- A ground runner of a 27 kg spraying drone.
- Datum: its middle, measured along its length.
- Two leg fittings grip it at ±63 mm. Each is 32 mm long, with a round seat of 19.05 mm and an M3 bolt through its middle, 20° off level.
- A foam cushion, 166 mm long with an 18 mm bore, goes on each end, outside the fittings.
- Worst landing: the drone's whole weight, 265 N, on the outer tip of one runner.
- Wet stubble, mud and crop chemicals.
- 6,000 a year.

A straight round runner needs no tooling: it is stock aluminium tube in 6061-T6, sawn, cross-drilled and anodised against mud and chemicals. The outside is 19.05 mm, to suit the fittings, and it also stretches the cushions' 18 mm bores so that they stay on.

The fittings end 79 mm from the middle. With 166 mm of cushion beyond them, each half needs 245 mm; 250 leaves 5 mm of room, so the tube is 500 long.

At the tip, 265 N acts 187 mm from the bolt and makes 50 N m. With a 1.5 mm wall the section has 337 mm³, so the stress is 147 MPa, about half of the 276 MPa at which 6061-T6 yields. Softer stock such as 6063-T5 yields at about 145 MPa and won't do. The 3.4 mm bolt holes lie near mid-height, where bending stresses the tube least.

The model, in FreeCAD:

```python
"""Skid."""

import FreeCAD as App
import Part
from FreeCAD import Vector

M3_CLEAR = 3.4
SKID_L = 500
SKID_D = 19.05
SKID_WALL = 1.5
LEG_Y = 63
X = Vector(1, 0, 0)


def make_tube(d, inside, length):
    tube = Part.makeCylinder(d / 2, length)
    return tube.cut(Part.makeCylinder(inside / 2, length))


skid = make_tube(SKID_D, SKID_D - 2 * SKID_WALL, SKID_L)
skid.translate(Vector(0, 0, -SKID_L / 2))
for z in (LEG_Y, -LEG_Y):
    skid = skid.cut(Part.makeCylinder(M3_CLEAR / 2, 2 * SKID_D, Vector(-SKID_D, 0, z), X))

result = skid
Part.show(result)
```
